The folding stays of a tool chest's lid pivot on four of these, two on the case ends and two on the lid ends, which makes 80,000 a year. Each gives a stay a flat seat 10 mm off the sheet wall, so that the stay clears a rim reaching 6 mm inward, and takes a 3.2 mm blind rivet set from the open side, whose tail needs 5 mm behind the seat. On the case, a ledge starts 9.8 mm above the pivot; the open lid pulls with about 5 N, and the chest lives in damp vans.

A solid spacer would leave no room for the rivet's tail. A small bridge does: folded from 1 mm DC01 and 10 mm high, it has 9 mm of space under its seat.

It is 18 mm long, so it reaches 9 mm above the pivot and stays under the case's ledge. Feet 10 mm long stick out on both sides, where spot-welding electrodes reach them. The load is slight, and 1 mm sheet gives the rivet a firm seat.

The shape is symmetrical about its 3.4 mm hole, so the same piece fits left, right, case and lid. At 80,000 a year it earns a progressive die, which folds the feet first and then the walls. It is powder coated with the part it is welded to.

The part in OpenSCAD (millimetres):

```openscad
// Stay bracket, lying on its feet: the sheet wall is at Z = 0, the pivot is the Z axis, and Y runs up and down the wall.

$fn = 96;

BLIND_HOLE = 3.4;
HAT_T = 1;
HAT_H = 10;
HAT_L = 18;

FOOT_L = 10;    // flat length of a weld foot
CORNER_R = 2;   // rounding of the foot corners
eps = 0.01;

// Points on an arc around c, from angle a0 to a1.
function arc(c, r, a0, a1, n = $fn / 4) =
    [for (i = [0:n]) let (a = a0 + (a1 - a0) * i / n) c + r * [cos(a), sin(a)]];

module half_profile(width, height, t) {
    top_bend = [width / 2 - 2 * t, height - 2 * t];
    foot_bend = [width / 2 + t, 2 * t];
    foot_end = width / 2 + t + FOOT_L;

    polygon(concat(
        [[0, height]],
        arc(top_bend, 2 * t, 90, 0),
        arc(foot_bend, t, 180, 270),
        [[foot_end, t], [foot_end, 0]],
        arc(foot_bend, 2 * t, 270, 180),
        arc(top_bend, t, 0, 90),
        [[0, height - t]]
    ));
}

// What a fillet of radius r takes off a corner, with the arc centred on the origin.
module corner_cutter(r, h) {
    translate([0, 0, -eps])
        linear_extrude(h + 2 * eps)
            difference() {
                square(r + eps);
                circle(r);
            }
}

// A bridge on two weld feet.
module hat(width, height, length, t) {
    foot_end = width / 2 + t + FOOT_L;

    difference() {
        rotate([90, 0, 0])
            linear_extrude(length, center = true)
                for (side = [0, 1])
                    mirror([side, 0])
                        half_profile(width, height, t);

        for (mx = [0, 1], my = [0, 1])
            mirror([mx, 0, 0])
                mirror([0, my, 0])
                    translate([foot_end - CORNER_R, length / 2 - CORNER_R, 0])
                        corner_cutter(CORNER_R, t);
    }
}

module bracket() {
    difference() {
        hat(16, HAT_H, HAT_L, HAT_T);
        translate([0, 0, HAT_H - HAT_T - eps])
            cylinder(d = BLIND_HOLE, h = HAT_T + 2 * eps);
    }
}

bracket();
```
